This part closes the lower end of the striker in a high-voltage fuse link. A spring stands on it, and 0.7 A (briefly far more in a short circuit) passes through it from the housing to that spring.

The spring's face is the datum. The spring is 16.5 mm outside, of 1.7 mm wire, and pushes with 80 N. The housing is a soft brass tube, 18 mm bore and 19 mm outside. It ends 3.5 mm below the datum, and that end can be worked inward by 0.6 mm a side once your part is in.

A steatite cup bears upward at 4.5 mm below the datum, on a rim of 14 to 18 mm diameter, with up to 80 N until the striker fires. Then only the housing holds your part. Inside the cup a silicone grommet, 11.5 mm across, must seal against your part; its 8.5 mm spigot stands 1.5 mm further up. A 6 mm metal neck comes up the axis to 0.1 mm past the datum and must never touch your part.

It all slides into a 22 mm bore. Up to 210 °C; 20,000 a year.

A seat that conducts, seals and locks into a tube needs a groove and a clean sealing face. I turn it from C360 brass bar in one chucking, with the seal's face outward, so that face and the hole are cut together.

The top land is 17.9 mm across and 1.5 mm thick. It fits the housing's bore with 0.1 mm of play and carries the whole width of the spring's wire. Below it a waist of 16.8 mm, 2 mm long, takes the housing's end when that is rolled in by 0.6 mm a side. The land then hooks 0.55 mm over the roll. At firing its edge bears on the roll's slope with 80 N / (π x 17.9 mm) = 1.4 N/mm.

Under the waist is a collar, 19 mm across and 1 mm thick. Without it the steatite rim would overhang the 16.8 mm waist. At 19 mm it is flush with the housing, so it takes no extra room in the bore.

The 8.5 mm hole locates the grommet's spigot and leaves 1.25 mm round the neck, so the two don't touch. The grommet seals on the flat ring round the hole, 1.5 mm wide.

The part in build123d (millimetres):

```python
"""Spring seat. Closes the housing: the spring stands on its face at z = 0, the seal and the washer lie on its back."""

from build123d import *

housing_bore = 18
housing_t = 0.5
base_l = 4.5
base_hole = 8.5
base_play = 0.1
land_l = 1.5
waist_d = 16.8
waist_l = 2

with BuildPart() as seat:
    with BuildSketch():
        Circle((housing_bore - base_play) / 2)
    extrude(amount=-land_l)
    with BuildSketch():
        Circle(waist_d / 2)
    extrude(amount=-base_l)
    with BuildSketch(Plane.XY.offset(-base_l)):
        Circle(housing_bore / 2 + housing_t)
    extrude(amount=base_l - land_l - waist_l)
    Hole(base_hole / 2)

result = seat.part
```
